A hand-held control box for an outdoor machine needs its lid. Only 100 a year are planned.

The datum is the box's centre. The box is 135 by 70 mm outside. Round its rim runs a sealing tongue, 2 mm wide and 1.4 high, centred 3 mm in from the edge and passing inside the corner screws. A foam ring 3 mm wide and 3 mm thick will seal against it, and should be squeezed by a third. The screws are 2.9 by 13 mm tapping screws at ±59 and ±27.5 mm, with heads 5.5 mm across; 8 mm of each should enter the box.

The joystick sits 27 mm off centre along the length. Its body is 34 mm in diameter and hangs through the lid from a 46 mm square flange, held by M3 screws from below on a 36 mm square. The box gets rained on and dropped on the deck.

A hundred a year don't pay for a mould, so I print it in PA12 powder, which is tough enough to be dropped.

The lid is a 14 mm high tray with a 3 mm top and a 6 mm rim. The rim holds a groove 3 mm wide and 3.4 deep. With the 1.4 mm tongue in it, 2 mm remain for the 3 mm foam, which gives the squeeze of a third. When the screws are tight the rims meet, so the squeeze can't be overdone.

At each corner the groove turns inside a solid boss, so water at a screw stays outside the seal. Counterbores 6.6 mm wide sink the heads and leave 5 mm below them; 8 mm of screw then reach the box.

The joystick has a 34.8 mm opening and four 3.4 mm holes. Outer edges are rounded by 2 mm for the hand.

The part in build123d (millimetres):

```python
"""Joystick lid. Lies on its outer face, z = 0."""

import math
from build123d import *

SIDES = (-1, 1)  # left, right
Z = Vector(0, 0, 1)
CLEAR = {3: 3.4, 5: 5.5, 6: 6.6, 8: 9, 10: 11, 12: 13, 16: 17}  # clearance holes
LEAD_IN = 0.5
BOX_L = 135
BOX_W = 70
LID_H = 14
BOX_WALL = 3
BOX_ROUND = 6
BOX_SCREWS = [(i * 59, j * 27.5) for i in SIDES for j in SIDES]
BOX_RIM = 6
BOX_BOSS = 8
LID_SEAT = 5
GROOVE_W = 3
GROOVE_DEPTH = 3.4
STICK_X = -27
STICK_BODY = 34
STICK_SCREWS = 36
STICK_HOLES = [Vector(i, j) * (STICK_SCREWS / 2) for i in SIDES for j in SIDES]


def at(point, way, across=None):
    """A place whose z points along way, and whose x along across."""
    return Plane(origin=point, z_dir=way, x_dir=across).location


def box_opening(grow=0):
    """What the rim and the four screw bosses leave open, wider by grow all round."""
    length, width = [size - 2 * (BOX_RIM - grow) for size in (BOX_L, BOX_W)]
    with BuildSketch() as opening:
        Rectangle(length, width)
        with Locations([(x + math.copysign(BOX_BOSS, x), y + math.copysign(BOX_BOSS, y)) for x, y in BOX_SCREWS]):
            RectangleRounded(4 * BOX_BOSS - 2 * grow, 4 * BOX_BOSS - 2 * grow, BOX_BOSS - grow, mode=Mode.SUBTRACT)
        fillet([v for v in opening.vertices() if abs(v.X) > length / 2 - 0.01 or abs(v.Y) > width / 2 - 0.01], 1 + grow)
    return opening.sketch


def seal_line(width):
    """A band along the middle of the rim, which passes inside the screws."""
    with BuildSketch() as band:
        add(box_opening((BOX_RIM + width) / 2))
        add(box_opening((BOX_RIM - width) / 2), mode=Mode.SUBTRACT)
    return band.sketch


def box_shell(height):
    """Half of the enclosure, open at the top."""
    with BuildPart() as shell:
        with BuildSketch():
            RectangleRounded(BOX_L, BOX_W, BOX_ROUND)
        extrude(amount=height)
        chamfer(shell.edges().group_by(Axis.Z)[-1], LEAD_IN)
        fillet(shell.edges().group_by(Axis.Z)[0], 2)
        with BuildSketch(Plane.XY.offset(BOX_WALL)):
            add(box_opening())
        extrude(amount=height, mode=Mode.SUBTRACT)
    return shell.part


def stick_holes():
    with BuildSketch() as holes:
        Circle(STICK_BODY / 2 + 0.4)
        with Locations(STICK_HOLES):
            Circle(CLEAR[3] / 2)
    return holes.sketch


with BuildPart() as lid:
    add(box_shell(LID_H))
    with BuildSketch(Plane.XY.offset(LID_H)):
        add(seal_line(GROOVE_W))
    extrude(amount=-GROOVE_DEPTH, mode=Mode.SUBTRACT)
    with Locations([at((x, y, 0), -Z) for x, y in BOX_SCREWS]):
        CounterBoreHole(CLEAR[3] / 2, 3.3, LID_H - LID_SEAT)
    with BuildSketch(Pos(STICK_X, 0)):
        add(stick_holes())
    extrude(amount=BOX_WALL, mode=Mode.SUBTRACT)

result = lid.part
```
